A welding cart carries its teach pendant at the front. This post holds the pendant's holder and leads its cable indoors. Sizes are from the cart's centre plane and from the floor plate's upper face.

- It stands in front of the cabinet, between the floor and the table's underside at 640 mm, against a rail and a sill.
- Two front panels end beside it and leave an opening 81 mm wide, which it must fill.
- Holder: two M5 screws on the centre plane, at 400 and 490 mm, fitted from the front.
- Pendant lead: enters 20 mm left of centre at 448 mm, through an M12 gland with a nut 16 mm across flats, and goes on into the cabinet without chafing.
- Loads: 2,000 N down from the table, and 200 N from someone leaning on the pendant.
- 300 a year.

The 81 mm opening settles the width: an 80 mm tube leaves 0.5 mm on each side. A standard 80 x 40 x 3 mm section in S235, sawn to 640 mm, also gives a broad face to weld against rail and sill.

The front wall has two countersunk 7 mm holes for M5 rivet nuts, since nobody can reach inside the tube. Between their heights is a 12.2 mm hole for the gland. Opposite, the rear wall has a 25 mm hole. The gland's nut goes in through it, and it then takes a rubber grommet that keeps the lead off the steel edge.

At the height of these two holes some 560 mm² of steel remains, so 2,000 N gives less than 4 MPa. The width of the opening sets the section, not the load.

The model, in CadQuery:

```python
"""Centre post, upright along z, with its front toward -y.

The origin is the middle of the tube, 320 mm above the floor plate's upper face. The constants that end in _Z, and the height in POST_LEAD_AT, count from the ground, 200 mm below that face.
"""

import cadquery as cq

FLOOR_Z, TABLE_Z, PLATE_T = 190, 850, 10
TUBE, TUBE_WALL, WIDE_TUBE = 40, 3, 80  # frame sections
POST_LEAD_AT, POST_LEAD_HOLE = (-20, 648), 25  # for the pendant lead (x, z)
DECK_Z, UNDER_TOP = FLOOR_Z + PLATE_T, TABLE_Z - PLATE_T
POST_H = UNDER_TOP - DECK_Z
PANEL_Z = (DECK_Z + UNDER_TOP) / 2
PENDANT_LEAD_HOLE = 12.2
HOLDER_SCREWS = (-45, 45)
HOLDER_Z = 645
RIVET_NUT = (7, 7.9)  # hole, head

# Hollow section about z
bore = (
    cq.Workplane("XY")
    .box(WIDE_TUBE - 2 * TUBE_WALL, TUBE - 2 * TUBE_WALL, POST_H)
    .edges("|Z")
    .fillet(1)
)
post = (
    cq.Workplane("XY")
    .box(WIDE_TUBE, TUBE, POST_H)
    .edges("|Z")
    .fillet(TUBE_WALL + 1)
    .cut(bore)
)

# Each hole is in one wall
lead_x, lead_z = POST_LEAD_AT[0], POST_LEAD_AT[1] - PANEL_Z
depth = TUBE_WALL + 0.5
post = (
    post.copyWorkplane(cq.Workplane("XZ", origin=(0, -TUBE / 2, 0)))
    .pushPoints([(0, HOLDER_Z - PANEL_Z + z) for z in HOLDER_SCREWS])
    .cskHole(*RIVET_NUT, 90, depth=depth)
    .copyWorkplane(cq.Workplane("XZ", origin=(0, -TUBE / 2, 0)))
    .pushPoints([(lead_x, lead_z)])
    .hole(PENDANT_LEAD_HOLE, depth)
)
rear_hole = (
    cq.Workplane("XZ", origin=(0, TUBE / 2, 0))
    .center(lead_x, lead_z)
    .circle(POST_LEAD_HOLE / 2)
    .extrude(depth)
)

result = post.cut(rear_hole)
```
